Clear pane in the front of a grease pump's timer, 4,000 a year. Positions are from the centre of its recess, x to the right.
- Recess in the housing: 62.4 × 20.4 and 1.2 deep, with 2 mm corners.
- Behind it the housing has two display openings, 18 × 14.5, at x −20 and +1, 0.5 below centre, and two 4 mm lamp holes at x 27.5, one 6.5 above centre and one 6 below.
- In front lies a film on a 0.15 mm adhesive carrier. The carrier is cut away over displays and lamps, and the film must not sag there.
- The lamps sit on a circuit board, 11.4 to 11.7 behind the recess's front. Their light must reach the film without spilling into the displays.
- The front is washed with hot jets.

The film alone would give way over the display openings, so a stiff pane has to back it. Polycarbonate is clear and tough, and moulding lets the pane do more than a cut sheet could.

The plate is 62 × 20 × 1.2 mm, which fills the recess with 0.2 mm to spare all round. Four low pads, 0.15 high, rise into the carrier's cut-outs and bring the surface up to the back of the film: two of 17.6 × 14.1 for the displays and two of 3.6 mm for the lamps.

Behind each lamp pad a light pipe, tapering from 3.1 to 2.8 mm, passes through the housing's hole. It ends 9 mm behind the recess's front, about 2.5 short of the board, which leaves room for the lamp. All of it draws from a simple two-part polished mould, gated at an edge that the overlay hides.

The part in CadQuery (millimetres):

```python
"""Window. The origin is 85.5 below the centre of the recess, level with the recess's front; y points up and z out of the housing."""

import cadquery as cq

DRAFT = 1
OVERLAY_T = 0.3
DISPLAYS, PANE, LAMPS, LAMP_D = [(-20, 85), (1, 85)], (18, 14.5), [(27.5, 92), (27.5, 79.5)], 4
FILM_T = 0.15
WINDOW, WINDOW_T, WINDOW_Z = (62, 20), 1.2, 85.5  # under the overlay

outline = cq.Sketch().rect(*WINDOW).vertices().fillet(2)
panes = (
    cq.Sketch()
    .push(DISPLAYS)
    .rect(PANE[0] - 0.4, PANE[1] - 0.4)
    .reset()
    .vertices()
    .fillet(1)
)

window = (
    cq.Workplane("XY", origin=(0, WINDOW_Z, -WINDOW_T))
    .placeSketch(outline)
    .extrude(WINDOW_T, taper=DRAFT)
)
window = window.union(
    cq.Workplane("XY").placeSketch(panes).extrude(OVERLAY_T - FILM_T, taper=DRAFT)
)
window = window.union(
    cq.Workplane("XY")
    .pushPoints(LAMPS)
    .circle(LAMP_D / 2 - 0.2)
    .extrude(OVERLAY_T - FILM_T, taper=DRAFT)
)
for x, y in LAMPS:
    window = window.union(
        cq.Workplane(obj=cq.Solid.makeCone(1.4, 1.55, 9, pnt=cq.Vector(x, y, -9)))
    )  # light pipes

result = window
```
